Stones must not fly out of the front of a mower's deck, yet tall grass must get in, so a curtain of 18 loose chains hangs there, 27 mm apart. Please design the carrier from which they hang, 1,200 a year.

It is fixed behind the deck's front lip, with 30 mm of height under the deck. The drive motors' inner ends are 499 mm apart, and the carrier passes between them as the deck rises.

Each chain has links of 4 mm wire, 14 mm wide, and its top link stands fore and aft. All 18 are threaded on one loose 6 mm steel rod, 491 mm long, which slides in from the side and must not jump out. A split pin through each of its ends, just outside the carrier, keeps it from sliding back. A chain caught on a root can pull with the machine's full traction, 1,020 N. Grass and mud collect here.

The rod alone would bend under one snagged chain, so it should rest on something between all the chains. A strip of 3 mm S355 does that; 2 mm S235 would be too weak, as the last paragraph shows. Each top link comes up through its own slot, and the rod lies across the strip through the links. The rod then spans only the 4.8 mm slot: 1,020 × 4.8 / 4 = 1.2 N m, or 100 MPa in a 5 mm rod.

The slots are 16 × 4.8 mm, so a 14 × 4 mm link has 1 mm of play at each end and dirt falls through. The top link can lean sideways by some 13° at most before it jams in its slot; the links below it swing freely.

The strip is 482 mm long and 26 mm deep, which leaves 8.5 mm to the motors at each end. The rod stands out 4.5 mm further and leaves 4 mm, or 3 mm when it has slid over against a split pin. Both ends are folded up 14.5 mm. A 5.6 mm wide window in each lets the rod slide in, and its upper edge, 0.3 mm above the rod, holds it down. Slots, windows and outline are one laser cut, followed by two bends.

Two things set the thickness of the strip and of the rod. The strip is welded to the lip by its front edge only, and a chain pulls 13 mm behind that: 1,020 × 13 = 13.3 N m. Even if three pitches of a 2 mm strip, 81 mm, share this evenly, they see 246 MPa, and S235 yields at 235. So it is 3 mm S355, of which a single pitch bears it at 327 MPa. The windows' cuts into the floor are 6 mm long, as far as the bends reach, and end 3.1 mm from the end slots. Also, the links are only 14 − 2 × 4 = 6 mm wide inside, so the brief's 6 mm rod jams in them. The rod's designer is asked to make it 5 mm thick, which leaves 1 mm of play in the links; its length and split pins stay. The strip is drawn for that rod: its top lies at 3 + 5 = 8 mm, and the windows reach up to 8.3 mm.

CAD program (CadQuery, mm):

```python
"""Chain strip. The front is -y and the machine's left is +x; z = 0 is the strip's underside, 30 below the deck's, and the lip's rear face is at y = -13."""

import cadquery as cq

SIDES = (1, -1)  # left, right
PLATE = 3  # S355, for a snagged chain bends the strip behind its weld
CUT_PLAY = 0.6
CHAINS = 18
CHAIN_PITCH = 27
CHAIN_WIRE = 4
LINK_W = 14
STRIP_W = 26
STRIP_HALF = 241
CHAIN_ROD = 5  # the links are 6 wide inside
CHAIN_ROD_RISE = PLATE + CHAIN_ROD / 2  # height of the rod's middle: it lies on the strip

ear, window = CHAIN_ROD_RISE + 9, CHAIN_ROD + CUT_PLAY

inside = (
    cq.Workplane("XY", origin=(0, 0, PLATE))
    .box(2 * (STRIP_HALF - PLATE), STRIP_W, ear, centered=(True, True, False))
    .faces("<Z").edges("|Y").fillet(PLATE)
)
strip = (
    cq.Workplane("XY")
    .box(2 * STRIP_HALF, STRIP_W, ear, centered=(True, True, False))
    .faces("<Z").edges("|Y").fillet(2 * PLATE)
    .cut(inside)
)

chain_slots = (
    cq.Workplane("XY")
    .rarray(CHAIN_PITCH, 1, CHAINS, 1)
    .slot2D(LINK_W + 2, CHAIN_WIRE + 0.8, 90)
    .extrude(PLATE)
)
strip = strip.cut(chain_slots)

for s in SIDES:
    rod_slot = (
        cq.Workplane("YZ", origin=(s * STRIP_HALF, 0, 0))
        .slot2D(2 * CHAIN_ROD_RISE + window, window, 90)
        .extrude(-s * 2 * PLATE)  # through the bend, but clear of the end slot
    )
    strip = strip.cut(rod_slot)

result = strip
```
